An ant-shaped robot needs a light, rounded abdomen that a servo can wag and that students can pull off and push on by hand, 50 a year for indoor use. It slides onto a flat tongue 32 mm wide and 5 mm thick, which lies 40 to 45 mm above the lower deck and reaches from 40.5 to 70.5 mm behind the tail's upright axis. Under the tongue, centred 65.9 mm behind the axis, is a stud 6.4 mm across and 0.55 mm high with a sloping edge, meant to catch behind something in the tail.

Weight far behind the axis only loads the servo, so the tail is a hollow PLA shell with 1.6 mm walls. It starts 41 mm behind the axis, ends at 191.5 mm and is about 82 mm wide at its fullest.

A slot of 32.3 x 5.3 mm in the front face takes the tongue with 0.15 mm a side, and its mouth is chamfered. It runs through a shelf 22 mm deep that spans the shell from flank to flank, with 1.6 mm of plastic above and below the tongue.

The stud travels in a groove along the slot's floor for the first 15 mm. The last 7 mm has no groove: that thin end springs down, lets the stud pass and holds it behind its edge, 63 mm from the axis.

The shell is printed standing on its flat front face. The room inside narrows to a gable toward the tip, so nothing needs support in a space that could not be cleared.

The model, in CadQuery:

```python
"""Tail."""

import cadquery as cq

LEFT, RIGHT = 1, -1
FIT = 0.3  # the slot's play over the tongue, both sides together; the groove has as much on each side of the stud
LEAD_IN = 0.5
SERVO_W = 20
FLANGE_T = 2.5
FLANGE_Z = 27.5
FLANGE_TOP = FLANGE_Z + FLANGE_T
HORN_TOP = 46
PLATE_GAP = 56
HIP_Y = 75
WALL_T, FRAME_T = 5, 5
HIP_SERVO_Z = PLATE_GAP - HORN_TOP
COXA_TOP = HIP_SERVO_Z + FLANGE_TOP + FRAME_T
WALL_IN = SERVO_W / 2 + 1
WALL_OUT = WALL_IN + WALL_T
TAIL_FRONT, TAIL_TIP, TAIL_WALL = 41, (191.5, 36), 1.6
TAIL_BACK = [(TAIL_FRONT, 47.5), (65.5, 67.5), (97, 74.4), (134, 67.5), (161.5, 55.8), (189.5, 40.3)]
TAIL_BELLY = [(189.5, 31.6), (150, 18), (109.5, 12.7), (75, 16.7), (TAIL_FRONT, 29)]
TAIL_FLANK = [(TAIL_FRONT, 30.2), (105, 40.8), (193, 25)]
SOCKET_L = 22
SOCKET_WALL = 1.6
DETENT_R = 3.2
DETENT_CATCH = 0.4
DETENT_LAND = 7
DETENT_H = DETENT_CATCH + FIT / 2


def lead_in(place, length, width):
    """The 45 degree mouth of an oblong opening that runs up the z of place."""
    return (
        cq.Workplane(place)
        .rect(length + 2 * LEAD_IN, width + 2 * LEAD_IN)
        .extrude(LEAD_IN + 0.1, taper=45)
    )


def tail_form(wall):
    side_view = (
        cq.Workplane("XZ")
        .spline(TAIL_BACK)
        .threePointArc(TAIL_TIP, TAIL_BELLY[0])
        .spline(TAIL_BELLY)
        .close()
    )
    if wall:
        side_view = side_view.offset2D(-wall, "intersection")
    form = side_view.extrude(HIP_Y, both=True)
    if wall:
        # The room ends in a gable, which prints without support
        gable = (
            cq.Workplane("XZ", origin=(-wall, 0, TAIL_TIP[1]))
            .polygon(4, 2 * TAIL_TIP[0])
            .extrude(2 * HIP_Y, both=True)
        )
        form = form.intersect(gable)
    left, right = [[(x, side * (y - wall)) for x, y in TAIL_FLANK] for side in (LEFT, RIGHT)]
    flanks = (
        cq.Workplane("XY")
        .moveTo(*left[0])
        .threePointArc(left[1], left[2])
        .lineTo(*right[2])
        .threePointArc(right[1], right[0])
        .close()
        .extrude(2 * HIP_Y, both=True)
    )
    return form.intersect(flanks)


tongue = (TAIL_FRONT, 0, COXA_TOP - FRAME_T / 2)
from_front = (False, True, True)

shelf = cq.Workplane("XY", origin=tongue).box(
    SOCKET_L, 2 * HIP_Y, FRAME_T + FIT + 2 * SOCKET_WALL, centered=from_front
)  # a shelf from flank to flank
room = tail_form(TAIL_WALL).cut(shelf)

slot = cq.Workplane("XY", origin=tongue).box(
    SOCKET_L, 2 * WALL_OUT + FIT, FRAME_T + FIT, centered=from_front
)
# The stud runs in a groove until it reaches the springy end of the floor
groove = (
    cq.Workplane("XY", origin=tongue)
    .box(SOCKET_L - DETENT_LAND, 2 * (DETENT_R + FIT), FRAME_T + 0.1, centered=from_front)
    .translate((0, 0, -DETENT_H))
)
mouth = lead_in(
    cq.Plane(origin=tongue, xDir=(0, 0, -1), normal=(1, 0, 0)), FRAME_T + FIT, 2 * WALL_OUT + FIT
)
tail = tail_form(0).cut(room).cut(slot).cut(groove).cut(mouth)

result = tail
```
